Petrol must not slop out between a fuel cap and its filler neck, yet the tank has to breathe through the cap.

Datum is the centre of the neck's flat top. Notches in its mouth reach out to 31 mm radius; beyond them the face is flat to 35 mm. With the cap shut its inside lies 3.0 mm above, flat to 36.8 mm radius. A vent cup is welded to the cap's middle. Its body is 22 x 46 mm with 5 mm corners, and a bend of 2 mm radius on the seal's side joins it to its flange. Its flange, 33 x 57 mm and 0.6 mm thick, lies against the cap and has a 2 mm wide notch at one end of the long axis. Air leaving that notch must get out under the cap's skirt.

A spring pulls the cap down with about 45 N, and each opening turns it a quarter turn on the neck. The seal has to stay on the cap by itself. 50,000 a year.

With only 45 N a flat gasket would hardly press at all, so I concentrate the force on a narrow bead. It stands 1 mm high at 33 mm radius, between the notches and the edge of the neck. The tip is 0.4 mm wide, so the pressure starts at 45 / (207 x 0.4) = 0.54 MPa. It falls as the bead flattens: squeezed by 0.4 mm, the tip is 0.88 mm wide, and 45 / (207 x 0.88) = 0.25 MPa is left.

The body is 2.4 mm thick and 73 mm across. With the bead that makes 3.4 mm in a 3.0 mm gap, a squeeze of 0.4 mm. The spring may only manage part of it, so a leak test has to confirm the joint.

The opening is 0.2 mm smaller than the vent cup on every side, so the rubber grips it and stays on the cap. A 0.6 mm recess takes the cup's flange. A groove in the back, 2 mm wide and 1 mm deep, leads air from the flange's notch to the outer edge without crossing the bead.

NBR resists petrol. The compression mould parts at the face beside the bead, so no flash lies on the sealing edge.

The model, in FreeCAD:

```python
"""Cap seal. A flat gasket (45 Shore A) that grips the vent cup; its low bead seals outside the neck's notches.

z = 0 is the tip of the free bead, and the cap is above; with the cap shut, z = 0 lies 0.4 mm below the neck's flat top.
"""

import FreeCAD as App
import Part
from FreeCAD import Vector

CUP_LENGTH, CUP_WIDTH, CUP_CORNER, CUP_T = 22, 46, 5, 0.6
CUP_RIM = 5.5
VENT_W = 2
SEAL_D = 73
SEAL_T = 3.4
SEAL_BEAD = 1
SEAL_R = 33


def slab(by, z0, z1):
    """The cup's rounded rectangle, inset by a distance, from z0 up to z1."""
    length, width = CUP_LENGTH - 2 * by, CUP_WIDTH - 2 * by
    box = Part.makeBox(length, width, z1 - z0, Vector(-length / 2, -width / 2, z0))
    upright = [e for e in box.Edges if abs(e.Vertexes[0].Z - e.Vertexes[-1].Z) > 1e-6]
    return box.makeFillet(CUP_CORNER - by, upright)


profile = Part.makePolygon([
    Vector(0, 0, SEAL_BEAD),
    Vector(SEAL_R - 0.8, 0, SEAL_BEAD),
    Vector(SEAL_R - 0.2, 0, 0),
    Vector(SEAL_R + 0.2, 0, 0),
    Vector(SEAL_R + 0.8, 0, SEAL_BEAD),
    Vector(SEAL_D / 2, 0, SEAL_BEAD),
    Vector(SEAL_D / 2, 0, SEAL_T),
    Vector(0, 0, SEAL_T),
    Vector(0, 0, SEAL_BEAD),
])
disc = Part.Face(profile).revolve(Vector(0, 0, 0), Vector(0, 0, 1), 360)

rim_pocket = slab(-CUP_RIM - 0.2, SEAL_T - CUP_T, SEAL_T)
lead_in_z = SEAL_T - CUP_T - 1
lead_in = slab(-1.2, lead_in_z, SEAL_T)
lead_in = lead_in.makeChamfer(
    1, [e for e in lead_in.Edges if all(abs(v.Z - lead_in_z) < 1e-6 for v in e.Vertexes)]
)
opening = slab(0.2, 0, SEAL_T)

# vent groove, out under the cap's skirt
vent = Part.makeBox(
    VENT_W, SEAL_D - CUP_WIDTH / 2 - 2, 1, Vector(-VENT_W / 2, -SEAL_D, SEAL_T - 1)
)

result = disc.cut(rim_pocket).cut(lead_in).cut(opening).cut(vent).removeSplitter()
Part.show(result)
```
